In a moxa burner a spring pushes a smouldering stick, 40 mm in diameter, toward the open mouth with 6.4 N. Something must stop the stick there and still let its heat out: at least three quarters of the opening should stay free. The burner is a stainless tube with a 48.4 mm bore that ends in a lip with a 45 mm opening; the piece is put in from behind, lies against this lip and stays for good. A fine gauze in front of it catches ash, and must not be loaded by the stick. Ember heat, tar and scraping are daily business. One per burner, 200 a year.

Heat wants open area and the spring wants support, so I choose a grate of thin straight bars. A woven mesh as open, at the same pitch, would have wires of only 0.5 mm.

It is laser cut from 0.8 mm stainless 304, the burner's own kind of metal, so it can be tacked in place and expands with the tube. The disc is 48 mm across, 0.2 mm a side smaller than the bore. Its rim rests on the lip, and the slots fill the 45 mm opening.

Six bars of 1 mm stand at a pitch of 7 mm, which leaves 6/7 or 86 % open. Each carries about 1.1 N over 45 mm; as a freely supported beam it sees some 60 MPa. The slots' corners are rounded to 0.5 mm, where heat would otherwise start cracks.

The part in FreeCAD (millimetres):

```python
"""Ash mesh. The glowing end of the stick bears on it, so that nothing presses ash through the gauze"""

import math

import FreeCAD as App
import Part
from FreeCAD import Vector

BURNER_LIP = 22.5
MESH_T = 0.8
GRATE_PITCH = 7
GRATE_BAR = 1
BURNER_BORE = 24.2
r = BURNER_BORE - 0.2
opening = BURNER_LIP

# The seam of the disc lies in a bar, clear of the slots
disc = Part.makeCylinder(opening, MESH_T)
disc.rotate(Vector(0, 0, 0), Vector(0, 0, 1), math.degrees(math.acos(GRATE_PITCH / 2 / opening)))

slots = []
n = round(opening / GRATE_PITCH)
width = GRATE_PITCH - GRATE_BAR
for i in range(-n, n + 1):
    slot = Part.makeBox(width, 2 * r, MESH_T, Vector(i * GRATE_PITCH - width / 2, -r, 0))
    slot = slot.common(disc).Solids[0]
    corners = [e for e in slot.Edges if e.BoundBox.ZLength > MESH_T / 2]
    slots.append(slot.makeFillet(0.5, corners))

piece = Part.makeCylinder(r, MESH_T).cut(slots)

result = piece
Part.show(result)
```
